- Keeps the soldered underside of a small circuit board from shorting on the metal cover below it, at 8.4 V.
- Cover floor: a flat recess 11.9 mm wide with 1.9 mm corners at its square end; the other end is a half circle, under the motor. The board lies over the last 15 mm of it, measured from the square end.
- The metal wall round the recess stops 0.1 mm under the board, which overhangs it by 0.6 mm at both sides and at the square end.
- Gap from floor to board: 1.4 mm.
- A foam pad, 11 x 4 mm and 2 mm thick when free, sits on this part and presses the board upward; it needs most of the gap.
- Two 0.9 mm motor leads run along the board's underside.
- Vibration, −20 to 60 °C.
- Needed: 5,000 a year.

The job is electrical, and the foam needs the height, so the part should be as thin as can be handled. PET film of 0.1 mm insulates far beyond 8.4 V and leaves 1.3 mm for the pad, which is then squeezed by 35%. The motor leads hang 0.9 mm below the board and still clear the film by 0.4 mm.

The sheet is 11.5 x 14.0 mm, 0.2 mm inside the recess on each side, so it lies flat without riding up the walls. It ends 0.8 mm short of the board's front edge, where the air gap alone insulates. Nor does it cover the recess's wall, 0.1 mm under the board's other three edges, where a solder joint would short. The board's underside must therefore stay free of copper and solder for 0.75 mm in from those edges: the 0.6 mm overhang, and the play of board and cover. Its corners are 1.7 mm, which follows the recess corners with the same gap. All four corners are alike, so it can be laid either end first.

It is cut from self-adhesive film on a steel-rule die. The adhesive holds it against vibration and gives the pad a fixed base.

The model, in CadQuery:

```python
"""Insulator, centred on the origin, its adhesive face at z = 0 and +Y toward the recess's square end. The Y constants count from the middle of the case."""

import cadquery as cq

REBATE_W = 13.3
REBATE_REAR_Y = 14.3
REBATE_R = 2.6
SEAT_FRONT_Y = -1.5
SEAT_L = REBATE_REAR_Y - SEAT_FRONT_Y
LIP_W = 0.7
INSULATOR_T = 0.1
INSULATOR_GAP = 0.2

inset = LIP_W + INSULATOR_GAP

sheet = (
    cq.Workplane("XY")
    .rect(REBATE_W - 2 * inset, SEAT_L - 2 * inset)
    .extrude(INSULATOR_T)
    .edges("|Z")
    .fillet(REBATE_R - inset)
)

result = sheet
```
